A diesel generator's enclosure should stay under 75 dB(A) at 7 m, and this piece absorbs engine noise on the inside of one fixed wall panel. The panel is a 2 mm steel tray, 490 mm wide and 1,604 mm high outside, with flanges that reach 60 mm inward all round; M8 bolts and nuts sit on three of these flanges, centred 42 mm from the outer face, and along one long edge hinge nuts 11 mm across stand behind the sheet, 16 mm from that edge. The set has one such panel on each side, the second mounted upside down, which makes 400 linings a year, in warm and slightly oily air.

What counts here is absorbing area, within the hardware round the panel's edge. Faced acoustic foam is cut from sheet as a plain rectangle and glued to the steel; the facing keeps oily air out of the foam's broad face. The four cut edges are bare and would soak up oil, so they must be sealed with foil or film tape before the piece is glued in.

The foam is 25 mm thick, so its inner face lies 27 mm from the panel's outer face. The flange bolts' heads begin at about 34.5 mm, which leaves 7.5 mm for a spanner.

It is 430 mm wide, 30 mm short of each long edge. The hinge nuts reach 21.5 mm in from theirs, so the foam clears them by 8.5 mm and needs no cut-outs. At 1,594 mm high it stops 3 mm short of the upper and lower flanges, outside their bend radius.

It still covers 0.69 of the panel's 0.79 m². With equal margins left and right, and top and bottom, one piece fits both panels whichever way up they hang.

The model, in CadQuery:

```python
"""Side lining. y runs inward from the glued face, which lies 2 mm behind the panel's outer face; x and z run from the panel's middle."""

import cadquery as cq

SKID_TOP = 440
LINING = 25
WALL_TOP = 2044
CORNER_X = 770
FRONT_DOOR_X = 1260


def lining(wide, high):
    return cq.Workplane("XY").box(wide, LINING, high, centered=(True, False, True))


result = lining(FRONT_DOOR_X - CORNER_X - 60, WALL_TOP - SKID_TOP - 10)
```
